Low on the right flank of a street sweeper, a removable cover closes the access to the roller's belt drive.

- Datum: the road, 900 mm ahead of the rear axle; (y rearward, z up) in mm.
- The opening in the flank has corners near (146, 231), (154, 337) and (748, 324). Below, the cover ends at the body's edge, which falls from near (135, 225) to (253, 67) and then runs along the sill to (800, 57). Behind, it must follow a wheel arch of 165 mm radius about (900, 150).
- Its outside continues the curved flank.
- A carrier panel lies 5 mm under the outer skin, with M5 threads at (205, 245), (325, 112), (690, 303) and (695, 108). It backs the cover's front, top and rear; behind the middle it is open, down to the sill.
- Nothing may stand out to catch on kerbs or clothing.
- It is kicked, splashed and removed often.
- 300 a year.

Because the outside must run on from the flank, the cover is vacuum-formed from ABS to that same surface, routed to its outline, drilled and painted. A 4 mm wall springs back after a kick, and leaves 1 mm to the carrier panel behind. That panel stops a kick only near the front, top and rear edges; in the middle the wall bends in further.

The outline stays 1.5 mm inside the opening's edges, so the cover lifts out without scraping paint. It is about 630 mm long and 275 mm high; its lower edge follows the sill, and its rear edge is cut back to the wheel arch, right down to the sill near (763, 58). A rear edge that dropped straight down at y = 746 mm would part from the arch below z = 91 mm, and leave a gap that grows to 17 mm at the sill.

Four countersunk holes take M5 screws, whose heads lie 0.2 mm under the skin, so nothing catches. The screws sit near the corners, where a kick would otherwise lift an edge.

The part in CadQuery (millimetres):

```python
"""Lower cover right."""

import math
import cadquery as cq

WALL = 4                                # vacuum-formed ABS
HULL = [                                # z, nose y, tail y, half width
    (40, -209, 1212, 449), (115, -210, 1212, 449.5), (190, -211, 1212, 450), (305, -212, 1212, 449), (400, -211, 1212, 446),
    (490, -206, 1212, 440), (565, -195, 1211, 432), (635, -179, 1210, 424), (700, -157, 1208, 416),
    (757, -132, 1204, 407), (810, -104, 1198, 398), (857, -75, 1187, 388), (897, -47, 1170, 377),
    (929, -21, 1145, 366), (955, 3, 1107, 353), (977, 29, 1050, 333), (999, 61, 971, 299),
    (1025, 110, 848, 236), (1037, 141, 766, 197), (1046, 175, 680, 156), (1052.5, 212, 590, 116),
    (1057, 250, 500, 76), (1059.2, 292, 432, 42), (1059.8, 314, 394, 22)]
PLAN_FRONT, PLAN_REAR = (3.8, 7.8), (6, 11)       # fullness of the plan, across and along
NOSE_CORNER = (-45, 273)                          # where the nose's seam meets its lower edge
TAIL_Y, HOOD_Z = 1110, 885                        # seams of the tail and the rear hood
SWELL = 13
QUARTER_HUB = (1150, 20)
QUARTER = [                             # angle about that hub, radius of the quarter, radius of its facet
    (0, 661, 795), (11, 640, 762), (22, 636, 740), (33, 643, 729), (44, 644, 712),
    (55, 618, 666), (66, 590, 629), (77, 580, 616), (88, 580, 616)]
SILL = [(110, 258, 170), (253, 67), (800, 57)]        # brush arch and sill: y, z, corner radius
ARCH_BEVEL = [(-75, 277, 84), (0, 270, 84), (70, 256, 68), (128, 226, 48), (190, 150, 37), (275, 37, 37)]   # y, z, outward angle
BEVEL_W, BEVEL_IN = 42, 17
CREASE = [(900, 762, -1), (690, 715, 2), (531, 666, 3), (378, 598, 3), (250, 497, 3), (150, 392, 2), (95, 305, -1)]    # y, z, depth
WHEEL_ARCH_R, WHEEL_BEVEL_R = 165, 228
LOWER_COVER = [(60, 190), (147, 230, 30), (156, 335, 52), (746, 323, 45), (746, 150), (790, 20), (60, 20)]      # the wheel arch trims its rear edge from z = 209 down to the sill
LOWER_SCREWS, LOWER_DARK_SCREWS = [(205, 245), (325, 112)], [(690, 303), (695, 108)]
WHEEL_R = 150
REAR_Y = 900
FLANK_OUT = cq.Vector(1, 0.04, 0.12)    # the way in which a flank's wall is measured


def sin(degrees):
    return math.sin(math.radians(degrees))


def cos(degrees):
    return math.cos(math.radians(degrees))


def outline(points):
    """A closed side-view outline through points (y, z) or (y, z, corner radius), the first and last of them sharp."""
    side = cq.Workplane("YZ").moveTo(*points[0])
    for before, point, after in zip(points, points[1:], points[2:] + points[:1]):
        if len(point) == 2:
            side = side.lineTo(*point)
            continue
        p, r = cq.Vector(*point[:2]), point[2]
        a, b = (cq.Vector(*before[:2]) - p).normalized(), (cq.Vector(*after[:2]) - p).normalized()
        half = a.getAngle(b) / 2
        start, end = p + a * (r / math.tan(half)), p + b * (r / math.tan(half))
        middle = p + (a + b).normalized() * (r / math.sin(half) - r)
        side = side.lineTo(start.x, start.y).threePointArc((middle.x, middle.y), (end.x, end.y))
    return side.close()


def block(x0, x1, y0, y1, z0, z1):
    return cq.Workplane("XY", origin=(x0, y0, z0)).box(x1 - x0, y1 - y0, z1 - z0, centered=False)


def largest(body):
    return cq.Workplane(obj=max(body.solids().vals(), key=lambda s: s.Volume()))


def plan():
    """The body's plan on a unit square, from the middle of the tail all round."""
    half = []
    for (p, q), way, angles in ((PLAN_FRONT, -1, (0, 14, 26, 35, 41, 46, 52, 60, 73)), (PLAN_REAR, 1, (90, 73, 60, 52, 47, 43, 38, 30, 16))):
        for angle in angles:
            s = 1
            for _ in range(40):
                s *= ((s * sin(angle)) ** p + (s * abs(cos(angle))) ** q) ** (-1 / q)
            half.append((s * sin(angle), way * s * cos(angle)))
    return [(0, 1), *[(-x, y) for x, y in half[:0:-1]], *half]


def level(row):
    """The hull's section at one row."""
    z, nose, tail, half = row
    around = plan()
    points = [cq.Vector(half * x, (nose + tail) / 2 + (tail - nose) / 2 * y, z) for x, y in around]
    run = [0]
    for a, b in zip(around, around[1:] + around[:1]):
        run.append(run[-1] + math.hypot(a[0] - b[0], 1.6 * (a[1] - b[1])))
    tangent = cq.Vector(points[1].x / run[1], 0, 0)
    edge = cq.Edge.makeSpline(points + points[:1], tangents=[tangent, tangent], parameters=run, scale=False)
    return cq.Wire.assembleEdges([edge])


def struck_x(body, y, z):
    """Where a ray from the left first meets a body."""
    ray = cq.Edge.makeLine(cq.Vector(0, y, z), cq.Vector(600, y, z))
    return max(v.X for v in ray.intersect(body.val()).Vertices())


def flank_x(y, z):
    return struck_x(hull, y, max(z, 45))


def on_quarter(angle, radius):
    return QUARTER_HUB[0] - radius * cos(angle), QUARTER_HUB[1] + radius * sin(angle)


def swept(sections):
    return cq.Workplane(obj=cq.Solid.makeLoft([cq.Wire.makePolygon(section, close=True) for section in sections]))


# The smooth body
hull = cq.Workplane(obj=cq.Solid.makeLoft([level(row) for row in HULL]))

# The raised rear quarter
facets = []
for angle, inner, outer in QUARTER:
    crest, toe = (cq.Vector(flank_x(*on_quarter(angle, r)) + up, *on_quarter(angle, r)) for r, up in ((inner, SWELL), (outer, 0)))
    crest, toe, hub = crest + (crest - toe) * 0.4, toe + (toe - crest) * 0.4, on_quarter(angle, 25)
    facets.append([toe, crest, cq.Vector(520, *hub), cq.Vector(380, *hub), cq.Vector(380, toe.y, toe.z)])
quarter = largest(hull.translate((SWELL, 0, 0)).intersect(swept(facets)))

# The bevel of the brush arch
bevels = []
for y, z, angle in ARCH_BEVEL:
    out = cq.Vector(0, cos(angle), sin(angle)) * BEVEL_W
    edge = cq.Vector(flank_x(y, z) - BEVEL_IN, y, z)
    rim = cq.Vector(flank_x(y + out.y, z + out.z), y + out.y, z + out.z)
    edge, rim = edge + (edge - rim) * 0.5, rim + (rim - edge) * 0.4
    bevels.append([edge, rim, cq.Vector(500, edge.y, edge.z)])
bevel = swept(bevels)

# The crease
creases = []
for k, (y, z, deep) in enumerate(CREASE):
    a, b = CREASE[max(k - 1, 0)], CREASE[min(k + 1, len(CREASE) - 1)]
    out = cq.Vector(0, b[1] - a[1], a[0] - b[0]).normalized()
    creases.append([
        cq.Vector(flank_x(y + out.y * w, z + out.z * w) - deep + up, y + out.y * w, z + out.z * w)
        for w, up in ((0, 0), (70, 4.5), (-22, 4.5))])

# The bevel of the wheel arch
x = flank_x(REAR_Y, 2 * WHEEL_R) + SWELL
wheel_bevel = cq.Workplane(obj=cq.Solid.makeCone(
    WHEEL_ARCH_R - 42, WHEEL_BEVEL_R + 21, 24, cq.Vector(x - 20, REAR_Y, WHEEL_R), cq.Vector(1, 0, 0)))

# The hull's left side with all of these but the brush arch
plain = largest(hull.intersect(block(330, 600, -90, TAIL_Y + 18, 41, HOOD_Z + 26)))
body = largest(largest(plain.cut(swept(creases))).union(quarter))
body = largest(body.cut(wheel_bevel))
body = largest(body.intersect(block(335, 590, -80, TAIL_Y + 16, 42, HOOD_Z + 24)))


def flank(depth=0):
    """The left side, `depth` under the skin."""
    return largest(body.translate(FLANK_OUT * -depth).cut(bevel.translate((-depth * 1.08, 0, 0))))


skin = flank()


def on_flank(y, z):
    """A point of the left flank, and the normal there."""
    point = cq.Vector(struck_x(skin, y, z), y, z)
    vertex = cq.Vertex.makeVertex(*point.toTuple())
    face = min(skin.faces().vals(), key=lambda f: f.distance(vertex))
    normal = face.normalAt(point).normalized()
    return point, normal if normal.x > 0 else normal * -1


def countersunk(point, normal):
    """The hole for an M5 countersunk screw, whose head lies 0.2 under the skin."""
    screw = (
        cq.Workplane("XZ")
        .polyline([(0, 1), (6.8, 1), (2.75, -3.05), (2.75, -6), (0, -6)])
        .close()
        .revolve(360, (0, 0, 0), (0, 1, 0))
    )
    return cq.Workplane(obj=screw.val().transformGeometry(cq.Plane(point, normal=normal).rG))


# The cover's side view: above the sill and clear of the wheel arch
above_sill = outline([NOSE_CORNER, *SILL, (800, HOOD_Z), (NOSE_CORNER[0], HOOD_Z)]).extrude(600)
wheel_arch = cq.Workplane("YZ").moveTo(REAR_Y, WHEEL_R).circle(WHEEL_ARCH_R).extrude(600)
lower_outline = largest(outline(LOWER_COVER).extrude(600).intersect(above_sill).cut(wheel_arch))

# The left cover
layer = largest(skin.intersect(block(350, 580, -70, TAIL_Y + 3, 53, HOOD_Z + 3)))
layer = largest(layer.cut(flank(WALL)))
lower_cover_left = layer.intersect(lower_outline)
for y, z in LOWER_SCREWS + LOWER_DARK_SCREWS:
    lower_cover_left = lower_cover_left.cut(countersunk(*on_flank(y, z)))

result = largest(lower_cover_left).mirror("YZ")
```
